Needed: the pin that joins a lift cylinder's rod to the arm of a dredger's head, 120 a year.

Measured inward from the outer lug's outer face:
- the lug is 10 thick, with a 20 hole;
- the rod's eye, 25 wide with a 20.2 bore, lies from 10.5 to 35.5;
- the arm lies from 37 to 49, with a 20 hole in line.

The cylinder pulls with up to 12.3 kN. The eye turns only about 1° on the pin as the head moves. The pin goes in from the outer side, and a spanner reaches its inner end. It must not work its way out, yet must come out at the pond after years in silty water. Lug and arm belong to one weldment, which must not be squeezed together.

The pin is a headed bar turned from 420 stainless, which is stronger than 304 and rusts far less than plain steel.

The shank is 19.94, an easy fit in 20. A head of 28 × 4 stops it outside. It is 49.3 long under the head, 0.3 more than the weldment. A washer bolted to its inner end therefore clamps on the pin, not on the arm. An M10 thread, 18 deep, takes that bolt. With bolt and washer off, the pin is driven outward from this end.

The arm takes 5.8 kN of the load, 20 from the eye's middle. With the pull spread over the eye, the bending moment is 5.8 × 20 − 12.3 × 25 / 8 = 78 N·m, or 100 MPa in the solid shank. Beside the arm the thread hollows the pin, and shear is 5.8 kN / 234 mm² = 25 MPa. Neither needs hardening.

CAD program (CadQuery, mm):

```python
"""Rod pin."""

import math
import cadquery as cq

PITCH = {4: 0.7, 5: 0.8, 6: 1, 8: 1.25, 10: 1.5, 12: 1.75, 16: 2}
EDGE = 0.5  # lead-in on turned edges
TRACK_X = 268
FRAME_GAP = 84
FRAME_T = 10
FRAME_OUT = FRAME_GAP / 2 + FRAME_T
BEAM_END_T = 15
BEAM_HALF = TRACK_X - FRAME_OUT - BEAM_END_T
TOWER_T = 10
TOWER_XS = (140, BEAM_HALF - TOWER_T)  # the second is also the outer lug's inner face, from the machine's middle
PIN_D = 20
PIN_PLAY = 0.06
ARM_X = 152


def tapped(d, depth, pitch=None):
    """What a blind tapped hole takes away below z = 0: thread, tap drill and its point."""
    pitch = pitch or PITCH[d]
    r, floor = round(d - pitch, 1) / 2, depth + 2 * pitch
    return (
        cq.Workplane("XZ")
        .polyline([(0, 0), (0, -floor - r * math.tan(math.radians(20))), (r, -floor), (r, -depth), (d / 2, -depth), (d / 2, 0)])
        .close()
        .revolve(360, (0, 0, 0), (0, 1, 0))
    )


LUG_GRIP = TOWER_XS[1] + TOWER_T - ARM_X + 0.3
PIN_THREAD = 18

d = PIN_D
grip = LUG_GRIP

head = (
    cq.Workplane("XY", origin=(0, 0, -4))
    .circle((d + 8) / 2)
    .extrude(4)
    .edges("%CIRCLE")
    .chamfer(EDGE)
)
shank = (
    cq.Workplane("XY")
    .circle((d - PIN_PLAY) / 2)
    .extrude(grip)
    .faces(">Z")
    .edges()
    .chamfer(EDGE)
)

result = head.union(shank).cut(tapped(10, PIN_THREAD).translate((0, 0, grip)))
```
